- A coloured line across the front of a white cabinet, one above the fascia and one below it. It should look recessed between its neighbours.
- Datum: the outer face of the front plate behind it, and the cabinet's middle.
- The upper strip fills a 12 mm gap between worktop skirt and fascia. The lower one hangs under the fascia, where 15 mm is free above a moving door.
- Fascia and skirt stand 23 mm in front of the plate. The cabinet is 800 wide.
- M4 x 10 screws come from behind through the 1.9 mm plate, 180 to each side of the middle. No fastener may show at the front.
- It carries only its own weight and is wiped with ethanol.
- 400 a year.

No screw may show, so the strip needs enough depth for a blind thread. A solid bar gives that without nuts or brackets. It is 6063-T6, 11 x 19 mm, which is no stock size, so it is milled from 20 x 12 flat bar. It is sawn to 792, tapped and powder coated blue, which also stands up to the ethanol. All its edges are broken by 0.5 mm before coating, as a hand wipes along them and powder thins on a sharp edge.

The strip is 11 mm high, so that one piece can serve both places. A 12 mm strip would equal the upper gap and not go in. Powder adds about 0.08 mm to each face of strip, skirt and fascia, so 12.16 mm would have to pass through 11.84. The 11 mm height, with the threads in its middle, leaves about 0.7 mm to get it in, and 3.5 mm over the door. The front sits 4 mm behind the fascia, and each end 4 mm inside the cabinet's side. That makes the recessed line.

Two M4 threads run 10 mm deep. The screw passes 1.9 mm of plate, so 8.1 mm of it engages. The drill's point ends 12.4 mm in and leaves 6.6 mm of metal before the visible face. At under 0.5 kg (79.2 x 1.1 x 1.9 cm x 2.7 g), two screws are enough.

The part in FreeCAD (millimetres):

```python
"""Trim strip."""

import FreeCAD as App
import Part
from FreeCAD import Vector

T_FRAME = 1.9
WIDTH = 800
FRONT = -23
STRIP_H = 11  # goes into the 12 mm gap with powder on all faces
STRIP_SET = 4
STRIP_EDGE = 0.5  # broken before coating
RETORT_X = 180
PY = Vector(0, 1, 0)
SIDES = (-1, 1)
PITCH = {3: 0.5, 4: 0.7, 5: 0.8, 6: 1, 8: 1, 12: 1.75}

STRIP_SCREWS = [Vector(s * RETORT_X, T_FRAME, 0) for s in SIDES]


def holes(shape, d, places, depth=30, top=0):
    return shape.cut([Part.makeCylinder(d / 2, depth, p + PY * top, -PY) for p in places])


def drilled(shape, d, places, depth, top=0):
    """Blind holes that end in the drill's point."""
    shape = holes(shape, d, places, depth, top)
    return shape.cut([Part.makeCone(d / 2, 0, 0.3 * d, p + PY * (top - depth), -PY) for p in places])


def tapped(shape, d, places, depth, top=0):
    """Blind threads, drilled two pitches deeper."""
    shape = drilled(shape, round(d - PITCH[d], 1), places, depth + 2 * PITCH[d], top)
    return holes(shape, d, places, depth, top)


def block(x, y, z):
    return Part.makeBox(x[1] - x[0], y[1] - y[0], z[1] - z[0], Vector(x[0], y[0], z[0]))


def span(size):
    return -size / 2, size / 2


strip = block(span(WIDTH - 2 * STRIP_SET), (FRONT + STRIP_SET, 0), span(STRIP_H))
strip = strip.makeChamfer(STRIP_EDGE, strip.Edges)
strip = tapped(strip, 4, STRIP_SCREWS, 10, -T_FRAME)

result = strip.removeSplitter()
Part.show(result)
```
